Please design the outer cover for the right-hand side of a white robot shoulder that the public sees through glass. Datum: the shoulder joint's axis and the arm's mid-plane; x forward, z up.

The cheek behind is flat, 55 from the mid-plane. Beyond 106 from the axis, measured backward and 30° down, it opens outward at 28°. A steel cap on the axis, 104 across, reaches 87 out with its screw heads; its flange, 136 across, reaches 66 out with its own. Below the cap, a steel stop block reaches 90 from the axis and 74 out, screw heads included. M3 threads are at (x, z) = (37, -79) and (-90, -25) on the cheek face, at (-72, -152) on a foot 86 out, and at (12, -152) on a foot 74 out. The casting's ring starts at z -161 and continues the cover's outline. An oval boss, 51 × 27, stands out through the lower edge at (-27, -158). Nothing may stand more than 110 from the mid-plane.

The cover carries only wiping and knocks, and a fitter will take it off now and then to reach the stop block. 500 a year.

A smooth domed shell with screw bosses behind it is work for injection moulding. A thermoformed sheet would need its bosses glued on. ABS moulds well at an even 2.8 mm wall and takes the white paint.

The dome rises to about 102 from the mid-plane, inside the 110 limit and clear of the cap at 87. Inside, it passes the cap's flange by over 2 mm, and the stop block by more. It draws in all the way outward, so it leaves the mould in one direction. The inner edge follows the cheek, including its 28° flare. The lower edge runs along the draw, up to 47 mm deep; cut level, it would have no draft and would scrape along the mould. So it leans 0.5°, rising toward the crown: the seam above the ring is 0.6 mm at the cheek's flat face and opens to 1.0 mm at the crown.

Four bosses, 9 mm across at the foot, stand on the cheek and its two raised feet. Each has a 6.4 pocket that hides an M3 cap head, with 1.5° of draft. The oval boss crosses the lower edge, so the cover has a notch there rather than a hole, 1 mm clear all round.

The model, in CadQuery:

```python
"""Near cheek cover, on the robot's right (y negative).

The origin is at the foot of the robot; the axis of the shoulder joint, J2, lies at x 40, z 350.
"""

import math
import cadquery as cq

SHOULDER_HEIGHT, SHOULDER_OFFSET = 350, 40
J2_RANGE = 120
COVER_WALL = 2.8
SEAM = 0.6  # between a cover and its neighbour
DRAFT = 1.5
EDGE_DRAFT = 0.5  # of the lower edge, which runs along the draw
CLEAR = {3: 3.4, 4: 4.5, 5: 5.5, 6: 6.6, 8: 9}
LEDGE = 189
CHEEK_R = 76
CHEEK_SEAT = 55
CHEEK_OUT = 103
CHEEK_FULL = (2.7, 5)
CHEEK_ROWS = [(178, -103, 103, 2, 2), (203, -102, 99, 2, 2), (228, -98, 89, 2.1, 2.3), (256, -88, 85, 2.3, 3), (290, -75, 97, 2.5, 4), (322, -62, 111, 2.7, 5)]  # z, rear, front, fullness
CHEEK_NAPE = [(-25, 394), (-47, 356)]
FLARE_FROM, FLARE = 106, 28  # the cheeks open at the rear for the arm's flare
OVAL = (48, 24)
OVAL_AT = (13, 192)
OVAL_SEAT = 104
CHEEK_SCREWS = [(77, 271, 55, 61), (-50, 325, 55, 61), (-32, 198, 86, 90), (52, 198, 74, 80)]  # x, z, foot, floor of the pocket


def sin(degrees):
    return math.sin(math.radians(degrees))


def cos(degrees):
    return math.cos(math.radians(degrees))


def tan(degrees):
    return math.tan(math.radians(degrees))


def shoulder_skin(wall=0):
    """Contours from one cheek's crown to the other's: the drum below, domes round J2 above."""
    half, contours = CHEEK_OUT - wall, []
    for angle in range(-84, 85, 12):
        y = half * sin(angle)

        def drawn_in(x, z, cx, cz, n, m):
            share = (1 - abs(y / half) ** m) ** (1 / n) * (1 - wall / math.hypot(x - cx, z - cz))
            return cq.Vector(cx + (x - cx) * share, y, cz + (z - cz) * share)

        dome = [(SHOULDER_OFFSET + CHEEK_R * cos(a), SHOULDER_HEIGHT + CHEEK_R * sin(a)) for a in range(0, 121, 24)] + CHEEK_NAPE
        points = [*(drawn_in(front, z, (rear + front) / 2, z, n, m) for z, rear, front, n, m in CHEEK_ROWS),
                  *(drawn_in(x, z, SHOULDER_OFFSET, SHOULDER_HEIGHT, *CHEEK_FULL) for x, z in dome),
                  *(drawn_in(rear, z, (rear + front) / 2, z, n, m) for z, rear, front, n, m in CHEEK_ROWS[::-1])]
        curve = cq.Edge.makeSpline(points, parameters=list(range(len(points))))
        contours.append(cq.Wire.assembleEdges([curve, cq.Edge.makeLine(points[-1], points[0])]))
    return cq.Workplane(obj=cq.Solid.makeLoft(contours))


LEANING_BACK = cq.Plane((SHOULDER_OFFSET, 0, SHOULDER_HEIGHT), xDir=(-sin(J2_RANGE), 0, cos(J2_RANGE)), normal=(-cos(J2_RANGE), 0, -sin(J2_RANGE)))


def beyond_cheek(y):
    """All that lies outside the cheek's face at y, which flares toward the rear."""
    edge = [(-200, -y), (FLARE_FROM, -y), (FLARE_FROM + 200, -y - 200 * tan(FLARE)), (FLARE_FROM + 200, -200), (-200, -200)]
    return cq.Workplane(LEANING_BACK).polyline(edge).close().extrude(300, both=True)


BOSS_D, POCKET_D = 9, 6.4


def cover_bosses():
    rim = min(screw[2] for screw in CHEEK_SCREWS)
    return [cq.Workplane(obj=cq.Solid.makeCone(BOSS_D / 2, BOSS_D / 2 + 50 * tan(DRAFT), 50, cq.Vector(x, -(foot - 3 * (foot == rim)), z), cq.Vector(0, -1, 0)))
            for x, z, foot, _ in CHEEK_SCREWS]


def cover_pockets():
    """Screw pockets with their holes."""
    r, hole = POCKET_D / 2, CLEAR[3] / 2
    return [cq.Workplane(cq.Plane((x, -floor, z), xDir=(1, 0, 0), normal=(0, 0, -1)))
            .polyline([(0, foot - floor), (hole, foot - floor), (hole + (floor - foot) * tan(0.6), 0), (r, 0), (r + 25 * tan(DRAFT), 25), (0, 25)])
            .close()
            .revolve(360, (0, 0), (0, 1))
            for x, z, foot, floor in CHEEK_SCREWS]


# the part of the skin that the cover takes
below = (
    cq.Workplane(cq.Plane((0, -CHEEK_SEAT, LEDGE + SEAM), xDir=(1, 0, 0), normal=(0, sin(EDGE_DRAFT), cos(EDGE_DRAFT))))  # rises toward the crown
    .rect(1200, 1200)
    .extrude(-600)
)
oval = (
    cq.Workplane("XZ", origin=(OVAL_AT[0], -OVAL_SEAT, OVAL_AT[1]))
    .workplane(offset=-60)
    .slot2D(OVAL[0] + 2 * 2.5, OVAL[1] + 2 * 2.5)
    .extrude(200)
)
zone = beyond_cheek(CHEEK_SEAT).cut(below).cut(oval)

room = shoulder_skin(COVER_WALL)
for boss in cover_bosses():
    room = room.cut(boss)

shell = shoulder_skin().intersect(zone).cut(room)
for pocket in cover_pockets():
    shell = shell.cut(pocket)

result = shell
```
